- 4,000 a year, for the two arms of a binocular head.
- It hides the screws that align a prism inside each arm, so that nobody turns them and dust stays out.
- The arm is a metal box. Distances are from its swing axis. Heights are from the head's hinge face, 0.5 mm below the foot of the box; its top is at 64 mm. Its sides are 40 mm apart at the top and 1.1 mm closer to the middle on each side at the foot. Its rounded end is at 58 mm. Below, the end is cut back on a slope, which starts from 37 mm at height 0 and rises 40 mm in 36.5 mm.
- The alignment screws are in both sides, at 31 mm.
- Four M1.6 threads are in the sides at 28 mm, at heights of 6 and 57.5 mm.
- When the arms fold, the other arm comes up to a plane through the swing axis, 44 degrees from this arm's centre line.
- Hands hold the arms here; ethanol wipes.

The cover can be thin, since the metal box behind it carries every load. It is a wrap of ABS, 1.2 mm thick, 0.05 mm off the box. Only towards the two upright corners of the rounded end does it grow, to 1.7 mm, since the inside and the outside have the same radius of 1.5 mm there. It follows the two sides, the rounded end and the slope below, and is open at the top and foot.

The folding arm decides where it stops. The cover's outside lies 21.25 mm from the centre line, and the folding plane reaches that width at 21.25 / tan 44° = 22 mm from the axis. The cover starts at 25 mm at the foot and about 24 mm at the top, so it stays clear and still hides the screws at 31 mm.

The box widens upward by about one degree, and the cover takes that over as its draft. It leaves a plain two-part mould. The four screw holes face sideways, so they are drilled afterwards in a jig, which saves slides in the tool.

CAD program (CadQuery, mm):

```python
"""Arm cover."""

from math import cos, degrees, radians, sin, tan
import cadquery as cq

PLAY = 0.05
ARM_FOLD = 46
ARM_H = 64
ARM_COVER = 1.2


def prism(points):
    """Extrudes the polygon through some points across the whole width of the arm."""
    return cq.Workplane("XZ").polyline(points).close().extrude(30, both=True)


def arm_plan(less):
    """The outline of an arm's box, set in by less. One of its two inner faces meets one of the other arm's when the head is folded."""
    half, lean = 20 - less, radians(90 - ARM_FOLD)
    apex = less / sin(lean)
    return (
        cq.Sketch()
        .segment((55 - less, half), (apex + half / tan(lean), half))
        .segment((apex, 0))
        .segment((apex + half / tan(lean), -half))
        .segment((55 - less, -half))
        .arc((55 - less, -half), (58 - less, 0), (55 - less, half))
        .assemble()
        .vertices()
        .fillet(1.5)
    )


def arm_wrap(out):
    """The outer end of a prism box, grown by out."""
    return (
        cq.Workplane("XY", origin=(0, 0, 0.5))
        .placeSketch(arm_plan(1.1 - out), arm_plan(-out).moved(cq.Location((0, 0, ARM_H - 0.5))))
        .loft(ruled=True)
        .cut(prism([(37 + 1.35 * out, 0), (73.5 + 1.35 * out, 0), (73.5 + 1.35 * out, 40)]))
        .cut(prism([(-9, 0), (25, 0), (23.8, 70), (-9, 70)]))
    )


def flank_hole(side, x, z):
    """A clearance hole for an M1.6 screw, square to a drafted side of the prism box."""
    flank = cq.Plane(
        origin=(x, side * (20 - (ARM_H - z) * tan(radians(1))), z),
        xDir=(1, 0, 0),
        normal=(0, side * cos(radians(1)), -sin(radians(1))),
    )
    return cq.Workplane(flank).workplane(offset=-0.5).circle((1.6 + 0.4) / 2).extrude(ARM_COVER + PLAY + 1)


result = arm_wrap(ARM_COVER + PLAY).cut(arm_wrap(PLAY))

for z in (6, 57.5):
    for side in (-1, 1):
        result = result.cut(flank_hole(side, 28, z))
```
